An air cylinder that closes a spot welding gun needs its upper end shut. Take z = 0 at the cylinder's top face, z upward, on the bore's axis.
- Bore Ø100 H7; top face Ø136; four M8 threads, 18.5 mm deep, on Ø118, at 45°.
- Air at up to 6 bar enters on the axis from above, through an M12 fitting with 8 mm of thread and an 8 mm passage.
- A urethane ring, 50 mm inside, 90 mm outside and 3 mm thick, is glued underneath at z = −12. The piston stops against it on every stroke, and air must still reach the piston there.
- The joint must hold air without leaking.
- The cap rides on a robot's wrist, so weight counts.
- M8×40 screws are used on this gun. Quantity: 200 a year.

Six bar on a 100 mm bore lifts the cap with 4,710 N, or 1,180 N for each M8, which is light work. Since it rides on the wrist I turn it from aluminium 6061-T6, then drill and tap it.

A spigot of Ø99.9 reaches down to z = −12 and carries the cushion ring. Halfway up it a groove holds an O-ring of 3 mm cord in a gap of 2.4 mm, so it is squeezed by 20%. In the spigot's end a recess of Ø45, 3 mm deep, lies inside the cushion's 50 mm hole. It gives the incoming air room over the piston's middle while that rests on the cushion.

The flange is Ø136, flush with the cylinder, and 34 mm high. The screw heads are sunk 10 mm, which leaves 24 mm under them and 16 mm of screw for the thread. The M12 port is tapped 10 mm deep in the top.

CAD program (CadQuery, mm):

```python
"""Cylinder cap."""

import math
import cadquery as cq

PILOT = 0.1                            # comes off the diameter of a large pilot, whose seat is milled round
SPIGOT_GLAND = (3.6, 2.4)              # width and depth of an O-ring's groove round a spigot
PITCH = 1.75
TAP_DRILL = 10.2
CLEARANCE = 9
COUNTERBORE = 15
DRILL_POINT = 118
EDGE = 0.5

AIR_ELBOW_THREAD, AIR_ELBOW_BORE = 12, 8
GUN_BORE = 100
CAP_SPIGOT = 12

spigot = (GUN_BORE - PILOT) / 2
width, depth = SPIGOT_GLAND
groove = GUN_BORE / 2 - depth
low, high = -CAP_SPIGOT / 2 - width / 2, -CAP_SPIGOT / 2 + width / 2

# A turned shape about z, with its corners chamfered, but for those of small holes
cap = (
    cq.Workplane("XZ")
    .polyline([
        (45 / 2 + EDGE, -CAP_SPIGOT),
        (spigot - EDGE, -CAP_SPIGOT),
        (spigot, -CAP_SPIGOT + EDGE),
        (spigot, low - EDGE),
        (spigot - EDGE, low),
        (groove, low),
        (groove, high),
        (spigot - EDGE, high),
        (spigot, high + EDGE),
        (spigot, 0),
        (136 / 2 - EDGE, 0),
        (136 / 2, EDGE),
        (136 / 2, 34 - EDGE),
        (136 / 2 - EDGE, 34),
        (AIR_ELBOW_BORE / 2, 34),
        (AIR_ELBOW_BORE / 2, 3 - CAP_SPIGOT),
        (45 / 2, 3 - CAP_SPIGOT),
        (45 / 2, -CAP_SPIGOT + EDGE),
    ])
    .close()
    .revolve(360, (0, 0, 0), (0, 1, 0))
)

# Counterbored holes for the cap's screws
cap = (
    cap.copyWorkplane(cq.Workplane("XY", origin=(0, 0, 34)))
    .polarArray(118 / 2, 45, 360, 4)
    .cboreHole(CLEARANCE, COUNTERBORE, 10)
)

# Tapped hole, drilled three pitches deeper than its thread
r, core = AIR_ELBOW_THREAD / 2, TAP_DRILL / 2
drilled = 10 + 3 * PITCH
point = core / math.tan(math.radians(DRILL_POINT / 2))
port = (
    cq.Workplane("XZ", origin=(0, 0, 34))
    .polyline([(0, 0), (r, 0), (r, -10), (core, -10), (core, -drilled), (0, -drilled - point)])
    .close()
    .revolve(360, (0, 0, 0), (0, 1, 0))
)

result = cap.cut(port)
```
